We need 200,000 a year of the stationary ring of a ball bearing that swivels in its housing. Measured from the plane of the balls, it meets an 80 mm spherical seat, 23 mm wide, with a grease groove 2 mm wide at 6 mm to one side; nine 12 mm balls on a 60 mm pitch circle, with 0.03 mm of radial play shared between the two rings; and on each side a rubber seal whose inner face lies at 7.5 mm and whose bead is 72.4 mm across and 1.3 mm wide, with a disc of 70.4 mm turning outside it from 9.7 to 10.3 mm. It carries 17.8 kN radially and 3.5 kN of thrust, and must pass grease to the balls at up to 2 degrees of tilt.

Rolling contact at 17.8 kN calls for hard steel, so the ring is turned from soft 100Cr6 tube, drilled, hardened through and ground.

Its outside is the 80 mm sphere and its width 21 mm, inside the seat's 23. The raceway's radius is 6.2 mm, just over half the ball, and leaves 4 mm of steel behind it. The bore of 68 mm gives shoulders 2 mm high, which carry the thrust.

Each end has a 72 mm groove that squeezes the seal's bead by 0.2 mm, behind a 71.2 mm opening that keeps it in. The opening also leaves 0.4 mm round the turning disc, which sits 0.2 mm below the ring's face.

A groove 1.5 mm wide in the sphere, 6 mm off centre, collects grease. Two 1.2 mm holes lead it inward, 0.8 mm clear of the raceway and inside the seal. They're drilled while the steel is soft.

The model, in OpenSCAD:

```openscad
// Outer ring.

$fn = 96;
FN_RING = 180;  // around the axis
eps = 0.01;

SPHERE_D = 80;
GREASE_AT = -6;  // grooves and holes, from the plane of the balls
OUTER_WIDTH = 21;
OUTER_BORE_D = 68;
OUTER_CHAMFER = 0.4;
BALL_D = 12;
PITCH_D = 60;
RACE_R = 6.2;
RADIAL_PLAY = 0.03;
RING_GROOVE_WIDTH = 1.5;
RING_GROOVE_D = 78;
FEED_D = 1.2;
FEED_ANGLES = [90, 270];  // grease holes midway between raceway and seal, at the unloaded sides
SEAL_AT = 7.5;
RECESS_D = 71.2;
SEAL_GROOVE_WIDTH = 1.3;
SEAL_GROOVE_D = 72;
SEAL_GROOVE_R = 0.5;
SEAL_RAMP = 0.5;
OUTER_RACE_CENTRE = (PITCH_D + BALL_D) / 2 + RADIAL_PLAY / 4 - RACE_R;

// for a seal, with the groove that holds its bead and the chamfer at its mouth
module recess() {
    ramp = SEAL_AT + SEAL_GROOVE_WIDTH;
    end = OUTER_WIDTH / 2;
    polygon(concat(
        [[0, SEAL_AT]],
        [for (i = [0:8]) let (a = -90 + 90 * i / 8)
            [SEAL_GROOVE_D / 2 - SEAL_GROOVE_R + SEAL_GROOVE_R * cos(a),
             SEAL_AT + SEAL_GROOVE_R + SEAL_GROOVE_R * sin(a)]],
        [[SEAL_GROOVE_D / 2, ramp],
         [RECESS_D / 2, ramp + SEAL_RAMP],
         [RECESS_D / 2, end - OUTER_CHAMFER],
         [RECESS_D / 2 + OUTER_CHAMFER + eps, end + eps],
         [0, end + eps]]
    ));
}

// spherical outside, chamfered at both ends
module blank() {
    r = SPHERE_D / 2;
    end = OUTER_WIDTH / 2;
    end_x = sqrt(r * r - end * end) - OUTER_CHAMFER;
    arc = asin(end / r) - OUTER_CHAMFER / r * 180 / PI;
    polygon(concat(
        [[OUTER_BORE_D / 2, -end], [end_x, -end]],
        [for (i = [-8:8]) r * [cos(arc * i / 8), sin(arc * i / 8)]],
        [[end_x, end], [OUTER_BORE_D / 2, end]]
    ));
}

module section() {
    difference() {
        blank();
        translate([OUTER_RACE_CENTRE, 0])
            circle(RACE_R);
        for (side = [0, 1])
            mirror([0, side, 0])
                recess();
        translate([RING_GROOVE_D / 2, GREASE_AT - RING_GROOVE_WIDTH / 2])
            square([SPHERE_D - RING_GROOVE_D, RING_GROOVE_WIDTH]);
    }
}

difference() {
    rotate_extrude($fn = FN_RING)
        section();
    for (angle = FEED_ANGLES)
        rotate([0, 0, angle])
            translate([SPHERE_D / 2, 0, GREASE_AT])
                rotate([0, -90, 0])
                    cylinder(d = FEED_D, h = SPHERE_D - OUTER_BORE_D, $fn = 48);
}
```
